At each end of a driverless factory vehicle, two upright frame rails run out to the nose. This part joins their tips and, at one end, carries the charging contacts.

Datum: the vehicle's centreline at the height of the contacts.

- Rails: inner faces 147.6 mm either side; their tips reach 73.6 mm above the datum.
- A flat bumper band lies below, its top face 17.8 mm under the datum. Knocks on it must pass into the rails.
- Contact block: two M5 hexagon nuts, 10 mm across flats with 6.9 mm round spigots, at ±57 mm.
- Two insulating collars, 21.6 mm outside, pass through at ±26 mm.
- A sensor with an M12 body and nuts 17 mm across flats sits at +80 mm.
- All of these lie at the datum's height.
- Dry indoor use.
- 240 a year, two per vehicle; only one end has contacts and sensor.

Everything this part does lies in one plane, so it is a flat plate: S235, 4.76 mm thick, laser-cut, welded in and powder-coated with the frame. It is 295.2 mm long to fill the space between the rails, and stands on the bumper band so that the two can be welded along its foot.

The holes are cut with the outline: 7 mm for the nuts' spigots, 22 mm for the collars and 12.4 mm for the sensor. At 46 mm high the plate keeps 17 mm of steel above the collar holes and 7 mm below. Between the sensor's nut and the nearest M5 nut some 7 mm stay free, corner to corner.

Both ends get the same plate. The spare holes at the end without contacts do no harm, and the shop cuts, stocks and jigs one piece.

The part in build123d (millimetres):

```python
"""Nose tie, drawn flat: x runs across the vehicle and y upward from the floor, so the brief's datum lies at y = 54."""

from functools import cache
from build123d import *

PLATE = 4.76
ANGLE_T = 3.175
PILOT = {4: 6, 5: 7}  # holes for DIN 929 weld nuts
CONTACT_Z = 54
CONTACT_SCREW_Y = 57
BAR_Y = 26
TERMINAL_HOLE = 22
SILL_Z = 33
RAIL_Y = 150
KEEL = SILL_Z + ANGLE_T
DOCK_SENSOR_Y = 80
SENSOR_HOLE = 12.4
SIDES = (-1, 1)
INSIDE = 2 * RAIL_Y - PLATE


@cache
def make_nose_tie():
    with BuildPart() as tie:
        with BuildSketch():
            with Locations((0, KEEL)):
                Rectangle(INSIDE, 46, align=(Align.CENTER, Align.MIN))
            with Locations(*[(s * CONTACT_SCREW_Y, CONTACT_Z) for s in SIDES]):
                Circle(PILOT[5] / 2, mode=Mode.SUBTRACT)
            with Locations(*[(s * BAR_Y, CONTACT_Z) for s in SIDES]):
                Circle(TERMINAL_HOLE / 2, mode=Mode.SUBTRACT)
            with Locations((DOCK_SENSOR_Y, CONTACT_Z)):
                Circle(SENSOR_HOLE / 2, mode=Mode.SUBTRACT)
        extrude(amount=PLATE / 2, both=True)
    return tie.part


result = make_nose_tie()
```
